The front of a phone clamp is open and needs its cover, against which the phone's back rests. Datum: the cover's face, x along the clamp, y rearward, in mm. The housing begins at y 1.4; it is 61.4 long and 32 high, 40 in the middle. It has four holes, 3.95 across, at x ±10.5, z ±16.9, which end at y 5.1; 1.7 × 4.5 screws come from behind with heads seated at y 6.1. A jaw's tongue, 27.6 wide, slides behind the cover with its front at y 2.15, up to x 23.2. When a user yanks the open jaw, the tongue pushes forward with 38 N near x -6. At x 23.6 to 25.4 a wall has a slot 3.4 wide, open to the front; a rod lies in it with its front at y 5.3 and must stay there. A rubber oval, 35.4 × 25.6 × 1, is glued on and must stand 0.6 proud. 50,000 a year.

Besides covering, the plate is the front guide of the sliding jaw. It is moulded in PC-ABS, which takes knocks and lets screws cut their own thread.

The plate is 1.4 mm thick. Behind it a flat land reaches y 2.0, which leaves the tongue 0.15 mm of play. The oval's recess is 0.4 mm deep, so the 1 mm rubber stands 0.6 mm out; with the land behind it, 1.6 mm of plastic remains there.

Four posts of 3.7 mm enter the housing's holes and place the plate. The screws come from behind, so none shows, and each has 3.5 mm of thread. Of the 38 N from a yanked jaw, the two screws at x -10.5 take most, about 15 N each. A tab 3 mm wide fills the slot in the wall down to y 5.2, 0.1 mm from the rod, and keeps it in place. The front edge is rounded by 0.5 mm.

The model, in FreeCAD:

```python
"""Face plate. Origin: the middle of its face."""

import math
import FreeCAD as App
import Part
from FreeCAD import Vector

DRAFT = 0.6  # least draft of moulded faces
CLAMP_HALF, CLAMP_H = 30.7, 32
BULGE_H, BULGE_X = 40, (19.1, 12.9)
PLATE_T = 1.4
OVAL = (35.4, 25.6)
OVAL_SUNK = 0.4
SPRING_Y = 6.8
SMALL_SCREW = (1.7, 4.5)
PILOT = 0.8  # cored hole over screw diameter
TROUGH_H = 28
PLATE_PAD_Y = 2
CLAMP_SCREWS = [(x, z) for x in (-10.5, 10.5) for z in (-16.9, 16.9)]
CLAMP_POST_D, CLAMP_POST_Y, CLAMP_SCREW_Y = 3.7, 5.1, 6.1
BULKHEAD_X = (23.6, 25.4)


def tan(degrees):
    return math.tan(math.radians(degrees))


def peg(x, z, d, y0, y1):
    """A round post or cored hole, d across at y0, that narrows toward y1."""
    length = abs(y1 - y0)
    direction = Vector(0, 1 if y1 > y0 else -1, 0)
    return Part.makeCone(d / 2, d / 2 - length * tan(DRAFT), length, Vector(x, y0, z), direction)


def pilot(x, z, screw, mouth, floor):
    """A drafted cored hole in which a screw cuts its own thread."""
    return peg(x, z, PILOT * screw[0] + abs(floor - mouth) * tan(DRAFT) / 2, mouth, floor)


def block(x, y, z):
    """A box between two limits on each axis."""
    return Part.makeBox(x[1] - x[0], y[1] - y[0], z[1] - z[0], Vector(x[0], y[0], z[0]))


def rounded(corners, y):
    """A wire at y through corners (x, z) or (x, z, radius)."""
    points = [Vector(c[0], y, c[1]) for c in corners]
    stops = []  # where each corner begins and ends
    arcs = []
    for i, corner in enumerate(corners):
        p = points[i]
        if len(corner) == 2:
            stops.append((p, p))
            arcs.append(None)
            continue
        radius = corner[2]
        a = (points[i - 1] - p).normalize()
        b = (points[(i + 1) % len(points)] - p).normalize()
        angle = a.getAngle(b) / 2
        setback = radius / math.tan(angle)
        start, end = p + a * setback, p + b * setback
        middle = p + (a + b).normalize() * (radius / math.sin(angle) - radius)
        stops.append((start, end))
        arcs.append(Part.Arc(start, middle, end).toShape())
    edges = []
    for i, arc in enumerate(arcs):
        if arc:
            edges.append(arc)
        edges.append(Part.LineSegment(stops[i][1], stops[(i + 1) % len(stops)][0]).toShape())
    return Part.Wire(edges)


def both_sides(corners):
    """The corners for x > 0, followed by their mirror images."""
    return [*corners, *[(-c[0], *c[1:]) for c in corners[::-1]]]


def above_and_below(corners):
    """The corners for z > 0, followed by their mirror images."""
    return [*corners, *[(c[0], -c[1], *c[2:]) for c in corners[::-1]]]


def oblong(xs, zs, y):
    """A rectangle between two limits each way."""
    return rounded([(xs[0], zs[0]), (xs[1], zs[0]), (xs[1], zs[1]), (xs[0], zs[1])], y)


def clamp_outline(y, left, right):
    """The clamp's face, with the bulge in its middle."""
    shoulder, crest = BULGE_X
    bulge = both_sides([(shoulder, CLAMP_H / 2), (crest, BULGE_H / 2, 7)])
    return rounded(above_and_below([(right, CLAMP_H / 2), *bulge, (left, CLAMP_H / 2)]), y)


def slot(length, height, y):
    """A wire at y with round ends, length and height overall."""
    r = height / 2
    c = length / 2 - r
    return Part.Wire([
        Part.LineSegment(Vector(-c, y, -r), Vector(c, y, -r)).toShape(),
        Part.Arc(Vector(c, y, -r), Vector(c + r, y, 0), Vector(c, y, r)).toShape(),
        Part.LineSegment(Vector(c, y, r), Vector(-c, y, r)).toShape(),
        Part.Arc(Vector(-c, y, r), Vector(-c - r, y, 0), Vector(-c, y, -r)).toShape(),
    ])


half = CLAMP_HALF - 0.15
plate = Part.Face(clamp_outline(0, -half, half)).extrude(Vector(0, PLATE_T, 0))
plate = plate.makeFillet(0.5, [e for e in plate.Edges if e.CenterOfMass.y < 0.01])

pad = block((-half, BULKHEAD_X[0] - 0.2), (PLATE_T, PLATE_PAD_Y), (0.15 - TROUGH_H / 2, TROUGH_H / 2 - 0.15))  # the tongue slides on this

x0, x1 = BULKHEAD_X[0] + 0.1, BULKHEAD_X[1] - 0.2
bulkhead_y = SPRING_Y - 1.6
inset = (bulkhead_y - PLATE_T) * tan(1)
bulkhead = Part.makeLoft([
    oblong((x0, x1), (-1.5, 1.5), PLATE_T),
    oblong((x0 + inset, x1 - inset), (inset - 1.5, 1.5 - inset), bulkhead_y),
], True, True)  # shuts the rod's slot

posts = [peg(x, z, CLAMP_POST_D, PLATE_T, CLAMP_POST_Y) for x, z in CLAMP_SCREWS]
pilots = [pilot(x, z, SMALL_SCREW, CLAMP_POST_Y, CLAMP_SCREW_Y - SMALL_SCREW[1] - 0.6) for x, z in CLAMP_SCREWS]
oval = Part.Face(slot(OVAL[0] + 0.5, OVAL[1] + 0.5, 0)).extrude(Vector(0, OVAL_SUNK, 0))

plate = plate.multiFuse([pad, bulkhead, *posts]).removeSplitter()
result = plate.cut([*pilots, oval]).removeSplitter()
Part.show(result)
```
